Lower half of a 2.3 kg slide-off battery; x is along the slide, z up from its underside.
- It carries a glued block of 39 lithium cells, 109 × 153, on a foam pad 96 × 140 × 2 whose underside is at z 6.5. Leads pass beneath.
- The lid meets it at z 24, on an outline 116 × 200 that draws in 6 mm a side over the last 12 mm of x. Four 3.9 mm screws go up into lid bosses at (±32, ±84), which end at z 46.
- A steel shoe below runs under a dock deck 3 mm thick, in a slot 46.6 wide. Its 3.9 mm screws are at x -34 and 24, y ±17. Leads drop through at (-34, 0).
- A 12 mm charging socket sits at (12, 83).
- It is jolted at every stair and mustn't feed a fire.

Yearly need: 2,000.

Fire and jolts settle the plastic: flame-retardant PC-ABS, injection moulded with 2.5 mm walls.

Five ribs carry the pad. They rise to 7.1 mm, so they press 0.6 mm into the foam and the cells can't rattle. Leads run between them.

The lid's bosses end at z 46, so four hollow posts rise to meet them, just outside the cell block. Each is open from below, up to a 2.5 mm seat at its top, so a short screw reaches the lid from underneath. The wells taper with the draw and still pass the screw's head.

Under the floor, two runners and four bosses stand 3.4 mm proud. That holds the shoe 0.4 mm clear of the 3 mm deck, and the runners, 46 mm over both, guide the pack in its slot.

At the rim a lip 2 mm high and 1.15 mm thick locates the lid. Openings of 12 and 12.3 mm take the leads and the charging socket.

The model, in CadQuery:

```python
"""Battery base."""

import math
import cadquery as cq

SIDES = -1, 1
DRAFT, MOULD_DRAFT = 1.5, 1  # degrees: the case's ends; its ribs, runners and bosses
PACK_HALF = 58
PACK_WIDE = 100
PACK_SEAM = 24
PACK_WALL = 2.5
PACK_BEVEL, PACK_END = 12, (6, 8, 7)  # the ends draw in at the sides, the top and the bottom
PACK_SCREWS, POST_TOP = [(x, y) for x in (-32, 32) for y in (-84, 84)], 46
RIB_TOP = 6.5
PAD = (96, 140, 2)
KEEL_HALF = 23
KEEL_H = 3.4
SHOE = (76, 61, 2)
SHOE_FRONT = -44
INLET_AT, INLET_HOLE = (12, 83), 12.2  # GX12 socket for the charger
SHOE_SCREWS = [(x, y) for x in (-34, 24) for y in (-17, 17)]
CONTACT_X = -34


def sin(angle):
    return math.sin(math.radians(angle))


def cos(angle):
    return math.cos(math.radians(angle))


def tan(angle):
    return math.tan(math.radians(angle))


def both_ways(points):
    """Corners on the +y side, followed by their mirror images."""
    return [*points, *[(x, -y) for x, y in reversed(points)]]


def peg(x, y, z0, z1, r, draft=MOULD_DRAFT):
    """A drafted boss or core pin of radius r at z0 that narrows toward z1."""
    height = abs(z1 - z0)
    return cq.Solid.makeCone(r, r - height * tan(draft), height, cq.Vector(x, y, z0), cq.Vector(0, 0, math.copysign(1, z1 - z0)))


def pack_stations(inset):
    """x, half width and whether it is an end, for the case's four sections."""
    stations = [(PACK_HALF - inset, PACK_WIDE - PACK_END[0] - 0.62 * inset, True), (PACK_HALF - PACK_BEVEL - 0.24 * inset, PACK_WIDE - inset, False)]
    return [(-x, half, end) for x, half, end in stations] + stations[::-1]


def pack_body(inset=0):
    """The base, solid, lofted from end to end."""
    sections = []
    for x, half, end in pack_stations(inset):
        lean = math.copysign(DRAFT, -x) * end
        plane = cq.Plane(origin=(x, 0, PACK_SEAM), xDir=(0, 1, 0), normal=(cos(lean), 0, sin(lean)))
        high, draw, r = end * PACK_END[2] - PACK_SEAM + inset * (0.6 if end else 1), 5 - end, 3.5 - inset
        wire = cq.Workplane(plane).polyline([(draw - half, high), (half - draw, high), (half, 0), (-half, 0)]).close().val()
        sections.append(wire.fillet2D(r, [v for v in wire.Vertices() if v.Center().z < PACK_SEAM - 1]))
    return cq.Workplane(obj=cq.Solid.makeLoft(sections, True))


def pack_plan(inset):
    return both_ways([(x, half) for x, half, _ in pack_stations(inset)])


PAD_SQUEEZE = 0.3 * PAD[2]


def base_keel():
    """Two runners and four bosses that carry the shoe."""
    keel = (
        cq.Workplane("XY", origin=(0, 0, 0.5))
        .pushPoints([(SHOE_FRONT + SHOE[0] / 2, s * (KEEL_HALF - 1.1)) for s in SIDES])
        .rect(SHOE[0], 2.2)
        .extrude(-KEEL_H - 0.5, taper=MOULD_DRAFT)
    )
    for x, y in SHOE_SCREWS:
        keel = keel.union(cq.Workplane(obj=peg(x, y, 0.5, -KEEL_H, 4.4)))
    return keel


def base_wells():
    """Holes that open downward."""
    return [*[peg(x, y, -1, POST_TOP - PACK_WALL, 4.6) for x, y in PACK_SCREWS], *[peg(x, y, -KEEL_H, RIB_TOP - 1.5, 1.6, 0.5) for x, y in SHOE_SCREWS]]


lip = (
    cq.Workplane("XY", origin=(0, 0, PACK_SEAM))
    .polyline(pack_plan(1.35)).close()
    .polyline(pack_plan(PACK_WALL)).close()
    .extrude(2)
)

# ribs under the cells
ribs = (
    cq.Workplane("XY", origin=(0, 0, 1))
    .pushPoints([(x, 0) for x in (-43, -22, -5, 12, 40)])
    .rect(1.6, PAD[1])
    .extrude(RIB_TOP + PAD_SQUEEZE - 1, taper=MOULD_DRAFT)
)

part = pack_body().cut(pack_body(PACK_WALL)).union(lip).union(ribs).union(base_keel())

for boss in [*[peg(x, y, 1, POST_TOP, 6.5) for x, y in PACK_SCREWS], *[peg(x, y, 1, RIB_TOP, 3.8) for x, y in SHOE_SCREWS]]:
    part = part.union(cq.Workplane(obj=boss))

for hole in [*base_wells(), *[peg(x, y, POST_TOP, POST_TOP - 4, 2.15) for x, y in PACK_SCREWS], peg(CONTACT_X, 0, PACK_WALL + 1, -1, 6),
             peg(*INLET_AT, PACK_WALL, 0, INLET_HOLE / 2 + 0.05)]:
    part = part.cut(cq.Workplane(obj=hole))

result = part
```
